A motor leaves the factory with its power receptacle open. Design a cap that protects the thread and pins in shipping and storage, and that a fitter pulls off by hand without tools. It carries no load and need not be watertight.

The receptacle's shell has a 1 1/8-18 thread, 28.6 mm over the crests, standing 18.8 mm above a 35 mm square flange. Its rim is 24.4 mm inside, and chamfered to 27.4 mm outside. The pins end 2 mm below the rim and the key 1 mm below it. Take the rim as datum. Keep the cap within 5 mm above it, because the packed motor's height counts. 12,000 a year.

Soft LDPE can stretch over the thread and grip without being screwed on, so the cap is a plain moulded round with no thread to unscrew from the tool.

Its skirt reaches 12.2 mm down the shell. The bore is 28.5 mm at the mouth, so it starts easily over the rim's chamfer, and narrows to 28.3 mm at the rim. Just below the chamfer, where the shell is 28.6 mm, the plastic stretches by 0.3 / 28.3, about 1 %. The skirt wall is 1.0 to 1.25 mm, thin enough to give.

A ledge 1 mm wide stops on the shell's rim. Inside it the roof is hollowed, so it stays clear of key and pins. The roof is 1.2 mm thick and slightly dished.

A brim of 35 mm stands 2 mm out from the skirt and gives the fingers an edge to pull. The whole cap rises 3.4 mm above the rim.

The part in FreeCAD (millimetres):

```python
"""Power cap."""

import math
import FreeCAD as App
import Part
from FreeCAD import Vector

PLASTIC_DRAFT = 0.5
MS_D = 28.6
BIG_CAP = (35, 1.2, 15.6, 3.4)
CAP_WALL, CAP_GRIP = 1.05, 0.3


def slope(length, angle):
    return abs(length) * math.tan(math.radians(angle))


def section(points):
    """A closed figure through (x, y) or (x, y, corner radius)."""
    corners = [Vector(p[0], 0, p[1]) for p in points]
    ends, arcs = [], []
    for i, p in enumerate(points):
        corner = corners[i]
        if len(p) == 3:
            radius = p[2]
            back = (corners[i - 1] - corner).normalize()
            ahead = (corners[(i + 1) % len(corners)] - corner).normalize()
            half = back.getAngle(ahead) / 2
            reach = radius / math.tan(half)
            start, end = corner + back * reach, corner + ahead * reach
            middle = corner + (back + ahead).normalize() * (radius / math.sin(half) - radius)
            ends.append((start, end))
            arcs.append(Part.Arc(start, middle, end).toShape())
        else:
            ends.append((corner, corner))
            arcs.append(None)
    edges = []
    for i, arc in enumerate(arcs):
        edges.append(Part.LineSegment(ends[i - 1][1], ends[i][0]).toShape())
        if arc:
            edges.append(arc)
    return Part.Face(Part.Wire(edges))


def cap_section(shell, sizes):
    """A flanged push-on cap, with z = 0 on the receptacle's rim."""
    brim, brim_t, height, top = sizes
    grip, mouth = (shell - CAP_GRIP) / 2, top - height
    taper = slope(mouth, PLASTIC_DRAFT)
    dish = (top - brim_t) / 3
    roof = [(grip - 1, 0), (grip - 1.05, top - brim_t), (0, top - brim_t - dish)] if dish else [(0, 0)]
    return [(0, top - dish), (grip - 1.05, top), (brim / 2 - 0.05, top, 0.3), (brim / 2, top - brim_t), (grip + CAP_WALL + 2 * taper, top - brim_t, 0.4),
            (grip + CAP_WALL + 0.6 * taper, mouth), (grip + 1.1 * taper, mouth), (grip, 0), *roof]


cap = section(cap_section(MS_D, BIG_CAP)).revolve(Vector(0, 0, 0), Vector(0, 0, 1), 360)

result = cap
Part.show(result)
```
